When the user squeezes a pipette's ejector, a pair of cranks turns that motion into a straight push down on the bar that strips the tips. Put the origin at the crank's pivot, a 2.95 mm axle, with x to the rear and y up. A 4 mm peg moves 8 mm backwards along a line that rises at 19.5° and passes 10.5 mm above the pivot, measured square to it, half the travel to each side of that square. The stripping bar has a notch 4.6 mm high, long enough for contact from x 7.9 to 8.4, and must go from y +3 to -3. There is 1.75 mm of room across the crank's thickness. The squeeze can reach 35 N, shared by two cranks; they run greased, 6,000 a year.

The room is 1.75 mm across, so the crank is a flat plate: 1.5 mm stainless 304, cut by laser, with the pivot drilled and reamed to 3.0 mm for a true bearing.

At a 10.5 mm arm, 8 mm of peg travel swings the crank 20.9° to each side of its middle. For 6 mm of push the other arm must then be 3 / sin 20.9° = 8.4 mm long. It ends in a round nose of 4.4 mm, which rolls in the 4.6 mm notch as its angle changes.

The peg moves straight while the arm swings, so its distance from the pivot grows from 10.5 to 11.2 mm. An open fork 4.2 mm wide lets it slide, and the peg can enter by its open end.

Without friction, half the squeeze gives up to 27 N at the nose, at the ends of the swing. At the hub's edge, 4.6 mm away, the 3 mm wide arm sees 27 x 4.6 / 2.25 = 55 MPa, far below yield.

The part in FreeCAD (millimetres):

```python
"""Ejector lever. A fork for the ejector's peg, and a round nose for the comb's notch."""

import math
import FreeCAD as App
import Part
from FreeCAD import Vector

PLAY = 0.2
LEAN = 19.5
COMB_TRAVEL = 6
EJECTOR_TRAVEL = 8
PEG_D = 4
LEVER_ARM = 10.5
LEVER_T = 1.5
LEVER_BORE = 3
LEVER_NOSE = 4.4
LEVER_SWING = math.degrees(math.atan(EJECTOR_TRAVEL / 2 / LEVER_ARM))  # to each side of the middle of the travel
FORK_ANGLE, LEVER_REACH = 90 + LEAN + LEVER_SWING, COMB_TRAVEL / 2 / math.sin(math.radians(LEVER_SWING))

Z = Vector(0, 0, 1)

# Arm with its round nose, drawn along x
r = LEVER_NOSE / 2
w = 3 / 2
x = LEVER_REACH - math.sqrt(r**2 - w**2)  # where the nose meets the arm's sides
arm_wire = Part.Wire([
    Part.makePolygon([Vector(x, w), Vector(0, w), Vector(0, -w), Vector(x, -w)]).Edges[i] for i in range(3)
] + [
    Part.Arc(Vector(x, -w), Vector(LEVER_REACH + r, 0), Vector(x, w)).toShape(),
])
arm = Part.Face(arm_wire).extrude(Z * LEVER_T).rotated(Vector(), Z, LEVER_SWING)

# Fork, drawn along x, with its slot open at the far end
R = (PEG_D + 3.6) / 2
s = (PEG_D + PLAY) / 2
end = LEVER_ARM + 2.2
root = LEVER_ARM + 2.5 - 6 / 2  # centre of the slot's round bottom
fork_wire = Part.Wire([
    Part.LineSegment(Vector(end, -R), Vector(0, -R)).toShape(),
    Part.Arc(Vector(0, -R), Vector(-R, 0), Vector(0, R)).toShape(),
    Part.LineSegment(Vector(0, R), Vector(end, R)).toShape(),
    Part.LineSegment(Vector(end, R), Vector(end, s)).toShape(),
    Part.LineSegment(Vector(end, s), Vector(root, s)).toShape(),
    Part.Arc(Vector(root, s), Vector(root - s, 0), Vector(root, -s)).toShape(),
    Part.LineSegment(Vector(root, -s), Vector(end, -s)).toShape(),
    Part.LineSegment(Vector(end, -s), Vector(end, -R)).toShape(),
])
fork = Part.Face(fork_wire).extrude(Z * LEVER_T).rotated(Vector(), Z, FORK_ANGLE)

bore = Part.makeCylinder(LEVER_BORE / 2, LEVER_T + 2, Vector(0, 0, -1))
lever = arm.fuse(fork).cut(bore).removeSplitter()

result = lever
Part.show(result)
```
